This piece carries a ceramic sensor plate in a stage frame, and sets it square to the travel. Dimensions are in mm from the centre of the plate's sensing area: x across, to the right as seen from behind the plate, y toward the base.
1. Plate: 12 wide, y -4 to 6, bonded on. Its back must stay bare below y 4 for soldering.
2. A live track on the plate's back runs from (-3.4, 1) straight down past y 4 and must not touch metal.
3. Frame: two coplanar shoulders, in the plane of the plate's back, from x ±6.4 outward to walls at ±9.7. The pocket is 3.8 deep behind them, and open to a cover at y -4.3.
4. An M3 set screw at (0, 1.3) presses from behind with about 170 N.
5. The seat must not bend noticeably under the bond.

Quantity: 200 a year.

One flat face does both jobs: the plate is bonded to its middle, and its ends lie on the shoulders. Plate and shoulders therefore share a plane but for the film of glue, so the plate is pressed flat on the face until the glue has cured. Face, outline and groove are milled in one set-up from 303 stainless; the back follows.

The block is 19 x 8 x 3.4 mm. That leaves 0.2 mm to each side wall, 3.1 mm of bearing on each shoulder, and the plate's lower 2 mm bare. With 170 N at the centre and supports about 8 mm to each side, bending stays under 60 MPa, and the face bows by less than 0.005 mm.

A groove 3.2 mm wide and 1.4 mm deep runs out at the lower edge and keeps steel off the live track. On the back, a dimple 3.1 mm across and 0.5 mm deep takes the screw's point, so the holder cannot creep sideways as the screw turns.

The model, in OpenSCAD:

```openscad
// Probe holder. One face bears the probe and lies on the shoulders; the groove clears the electrode's track, the dimple takes the screw's point.

$fn = 96;

axis_z = 8.7;
mech_h = 8;
holder_screw_z = 7.4;
via_x = -3.4;
electrode_via = 1;
holder_w = 19;
holder_t = 3.4;
dimple_d = 3.1;
dimple_depth = 0.5;
groove_w = 3.2;
groove_depth = 1.4;
eps = 0.01;

// Runs from the electrode's via out through the +y side.
module groove() {
    translate([via_x, 0, holder_t - groove_depth])
        linear_extrude(groove_depth + eps)
            hull()
                for (y = [electrode_via, mech_h - electrode_via])
                    translate([0, y]) circle(d = groove_w);
}

module dimple() {
    translate([0, axis_z - holder_screw_z, -eps])
        cylinder(d = dimple_d, h = dimple_depth + eps);
}

module holder() {
    difference() {
        translate([-holder_w / 2, -mech_h / 2, 0])
            cube([holder_w, mech_h, holder_t]);
        groove();
        dimple();
    }
}

holder();
```
